This is the rigid base of a soft, air-sensing gripper finger. Distances run forward from the servo's axis.
- Servo tail: case 24 × 35.5 mm, ending at 33.2 mm; two flanges, 35.6 mm wide and 29 mm over their faces, ending at 38.6 mm. Four lug holes lie at 35.8 mm, 8.5 mm either side of the middle. The flanges' inner faces are 22 mm apart, and the nuts of the M2.5 lug screws stand 0.5 mm out of them.
- A soft sleeve, 54.2 mm in bore with an inner bead of 0.8 mm radius at 35.8 mm, covers it from 23.7 to 42 mm.
- The skin's ring screws on by hand (44 × 3 mm thread) and stops at 43.3 mm. It brings one 3 mm seal ring in a 1.8 mm groove, 47.4 to 53.2 mm across.
- A 10 mm rod stands in front, loaded with 53 N at 88.8 mm.
- Air passes from the skin to a 6.35 mm soft tube leaving rearward.
- Screws must stay tight. Ten a year.

An air passage with bends, a hose barb in a recess and an external thread in one piece rule out a simple mould, so I print it in rigid resin. The airway is flushed before curing.

The body is 55 mm across, 0.4 mm a side over the sleeve, with a groove for its bead. The rear pocket takes the servo's tail with 0.1 to 0.2 mm of play a side. The lug screws clamp 5 mm metal spacers, bonded into 5.2 mm seats, so their preload never rests on resin, which creeps.

In front, a 47.4 mm collar stops the ring at 43.3 mm. A second groove, 1.8 mm deep, faces the ring's. With two 3 mm seals in 4.9 mm of room, the squeeze is 18 % whatever the user's grip.

The rod's socket is 10.2 mm wide and 12 mm deep, with no step in the rod, and resists 53 × 40.3 mm = 2.1 N m. The 2 mm airway starts 8 mm off centre, passes the socket with at least 1.4 mm of wall, and ends in a barb with a 6 mm crest.

The part in CadQuery (millimetres):

```python
"""Finger core."""

import math
import cadquery as cq

SIDES = (-1, 1)  # left, right
SERVO_W = 35.6
SERVO_TAIL = 38.6
SERVO_T = 35.5
BODY_W = 24
BODY_TAIL = 33.2
FLANGE_Z = 14.5
TAIL_LUG_X, TAIL_LUG_Y = 35.8, 8.5
M25_CLEAR = 2.7
SPACER_D = 5
CORE_D, CORE_REAR, CORE_FRONT, BOSS_FRONT = 55, 23.7, 42, 48.5
RING_REAR = 43.3
LEAD_IN = 0.5
THREAD_D, THREAD_PITCH, THREAD_DEPTH, THREAD_FLAT, THREAD_PLAY = 44, 3, 1.6, 0.5, 0.25  # a jar's thread: under two turns, 0.5 MPa in shear
THREAD_RUN_OUT = 1.5  # chamfer at the front of both threads, so that the last turn leaves no fin
SEAL_SEAT_D, SEAL_GROOVE_D, SEAL_GROOVE_DEPTH = 47.4, 53.2, 1.8
BEAD_R = 0.8
COVER_BEAD_X = TAIL_LUG_X
AIRWAY_D, AIRWAY_BEND, AIRWAY_X, AIRWAY_INLET = 2, 3, 39.7, 8
BARB_Y, BARB_TIP, BARB_CREST, BARB_ROOT = 22.5, 21.3, 28.5, 33
BARB_TIP_D, BARB_CREST_D, BARB_NECK_D, BARB_ROOM = 4, 6, 5, 8.4
CELL_IN, CELL_OUT, CELL_DEPTH, CELLS, CELL_WEB = 12, 18, 4.5, 8, 2
RELIEF_AT, RELIEF_W, RELIEF_ARC, RELIEF_FLOOR = 23, 4, 30, 35
POCKET_PLAY, LUG_PLAY, TONGUE_Z = 0.2, 0.1, 10.2  # a side
BOND = 0.1  # glue line
SLEEVE_HOLE, SLEEVE_WINDOW = SPACER_D + 2 * BOND, 3.5  # each core screw clamps a spacer on its lug, and the spacer is bonded in the core
ROD_D = 10
SOCKET_DEPTH = 12


def across(x):
    """A workplane across the X axis."""
    return cq.Workplane("YZ", origin=(x, 0, 0))


def thread_groove(root, crest, phase):
    """The gap of a right-hand thread about X, from its root diameter to past its crest, over the length of the skin's ring."""
    start, way = RING_REAR - THREAD_PITCH + phase, math.copysign(1, crest - root)
    wide, past = (THREAD_PITCH - THREAD_FLAT + THREAD_PLAY) / 2, crest / 2 + way * 0.05
    turn = (
        cq.Workplane("XZ")
        .polyline([(root / 2, -THREAD_FLAT / 2), (past, -wide), (past, wide), (root / 2, THREAD_FLAT / 2)])
        .close()
        .sweep(cq.Wire.makeHelix(THREAD_PITCH, THREAD_PITCH, THREAD_D / 2), isFrenet=True)
    )
    return [turn.val().moved(across(start + k * THREAD_PITCH).plane.location) for k in range(4)]


def bead(x, d):
    """A half-round bead about X on a diameter d, or the groove that takes it."""
    return cq.Workplane(obj=cq.Solid.makeTorus(d / 2, BEAD_R, cq.Vector(x, 0, 0), cq.Vector(1, 0, 0)))


def core_screws():
    return [(TAIL_LUG_X, way * TAIL_LUG_Y) for way in SIDES]


boss = (
    across(RING_REAR)
    .circle(THREAD_D / 2)
    .extrude(BOSS_FRONT - RING_REAR)
    .edges(">X")
    .chamfer(THREAD_RUN_OUT)
)
for groove in thread_groove(THREAD_D - 2 * THREAD_DEPTH, THREAD_D, 0):
    boss = boss.cut(groove)

core = across(CORE_REAR).circle(CORE_D / 2).extrude(CORE_FRONT - CORE_REAR)
core = core.cut(bead(COVER_BEAD_X, CORE_D))

# collar: the skin's ring stops on it, and it backs the seal rings across the seam
collar = (
    across(CORE_FRONT)
    .circle(SEAL_SEAT_D / 2)
    .extrude(RING_REAR - CORE_FRONT)
    .edges(">X")
    .chamfer(LEAD_IN)
)
seal = across(CORE_FRONT).circle(SEAL_GROOVE_D / 2).circle(SEAL_SEAT_D / 2).extrude(-SEAL_GROOVE_DEPTH)
core = core.union(collar).union(boss).cut(seal)

# pocket for the servo's tail, with a tongue between its flanges
pocket_w, flange_h = SERVO_W + 2 * POCKET_PLAY, 2 * (FLANGE_Z + LUG_PLAY)
body = (
    across(CORE_REAR)
    .rect(BODY_W + 2 * POCKET_PLAY, SERVO_T + 2 * POCKET_PLAY)
    .extrude(BODY_TAIL - CORE_REAR)
)
flanges = across(CORE_REAR).rect(pocket_w, flange_h).extrude(BODY_TAIL - CORE_REAR)
lead_in = (
    across(CORE_REAR)
    .rect(pocket_w + 2 * LEAD_IN, flange_h + 2 * LEAD_IN)
    .extrude(LEAD_IN, taper=45)
)
tail_depth = SERVO_TAIL + POCKET_PLAY - BODY_TAIL
tongue = across(BODY_TAIL).rect(CORE_D, 2 * TONGUE_Z).extrude(tail_depth)
tail = across(BODY_TAIL).rect(pocket_w, flange_h).extrude(tail_depth).cut(tongue)
core = core.cut(body).cut(flanges).cut(lead_in).cut(tail)

# seats of the spacers, open to the pocket where they touch it, and room for the screws' tips
for way in SIDES:
    face = cq.Workplane(cq.Plane((0, 0, way * CORE_D / 2), (1, 0, 0), (0, 0, way)))
    core = (
        core.copyWorkplane(face)
        .pushPoints(core_screws())
        .cboreHole(M25_CLEAR, SLEEVE_HOLE, CORE_D / 2 - FLANGE_Z, CORE_D / 2 - TONGUE_Z + 2)
    )
    windows = (
        cq.Workplane(cq.Plane((0, 0, way * FLANGE_Z), (1, 0, 0), (0, 0, way)))
        .pushPoints([(x - SLEEVE_HOLE / 2, y) for x, y in core_screws()])
        .rect(SLEEVE_HOLE, SLEEVE_WINDOW)
        .extrude(SERVO_T / 2 + POCKET_PLAY - FLANGE_Z)
    )
    core = core.cut(windows)

# barb for 1/4 inch silicone tube in its bay, and a relief opposite
bay = (
    across(CORE_REAR)
    .moveTo(BARB_Y - BARB_ROOM, -BARB_ROOM / 2)
    .lineTo(BARB_Y, -BARB_ROOM / 2)
    .threePointArc((BARB_Y + BARB_ROOM / 2, 0), (BARB_Y, BARB_ROOM / 2))
    .lineTo(BARB_Y - BARB_ROOM, BARB_ROOM / 2)
    .close()
    .extrude(BARB_ROOT - CORE_REAR)
)
barb = (
    cq.Workplane("XY", origin=(0, BARB_Y, 0))
    .polyline([(x, d / 2) for x, d in ((BARB_TIP, 0), (BARB_ROOT, 0), (BARB_ROOT, BARB_NECK_D), (BARB_CREST, BARB_NECK_D), (BARB_CREST, BARB_CREST_D), (BARB_TIP, BARB_TIP_D))])
    .close()
    .revolve(360, (0, 0), (1, 0))
)
inner, outer = RELIEF_AT - RELIEF_W / 2, RELIEF_AT + RELIEF_W / 2
c, s = math.cos(math.radians(RELIEF_ARC / 2)), math.sin(math.radians(RELIEF_ARC / 2))
relief = (
    across(CORE_REAR)
    .moveTo(-outer * c, -outer * s)
    .threePointArc((-outer, 0), (-outer * c, outer * s))
    .tangentArcPoint((-inner * c, inner * s), relative=False)
    .threePointArc((-inner, 0), (-inner * c, -inner * s))
    .tangentArcPoint((-outer * c, -outer * s), relative=False)
    .close()
    .extrude(RELIEF_FLOOR - CORE_REAR)
)
core = core.cut(bay).union(barb).cut(relief)

# airway from the barb to the cavity's floor
airway = (
    cq.Workplane("XY")
    .moveTo(BARB_TIP, BARB_Y)
    .lineTo(AIRWAY_X - AIRWAY_BEND, BARB_Y)
    .tangentArcPoint((AIRWAY_X, BARB_Y - AIRWAY_BEND), relative=False)
    .lineTo(AIRWAY_X, AIRWAY_INLET + AIRWAY_BEND)
    .tangentArcPoint((AIRWAY_X + AIRWAY_BEND, AIRWAY_INLET), relative=False)
    .lineTo(BOSS_FRONT, AIRWAY_INLET)
)
core = core.cut(cq.Workplane("YZ", origin=(BARB_TIP, BARB_Y, 0)).circle(AIRWAY_D / 2).sweep(airway))

# cells between spokes, and the rod's socket
spokes = (
    across(BOSS_FRONT)
    .polarArray((CELL_IN + CELL_OUT) / 2, 180 / CELLS, 360, CELLS)
    .rect(2 * (CELL_OUT - CELL_IN), CELL_WEB)
    .extrude(-CELL_DEPTH)
)
cells = across(BOSS_FRONT).circle(CELL_OUT).circle(CELL_IN).extrude(-CELL_DEPTH).cut(spokes)
core = (
    core.cut(cells)
    .copyWorkplane(across(BOSS_FRONT))
    .pushPoints([(0, 0)])
    .cskHole(ROD_D + 2 * BOND, ROD_D + 2 * (BOND + LEAD_IN), 90, SOCKET_DEPTH)
)

result = core
```
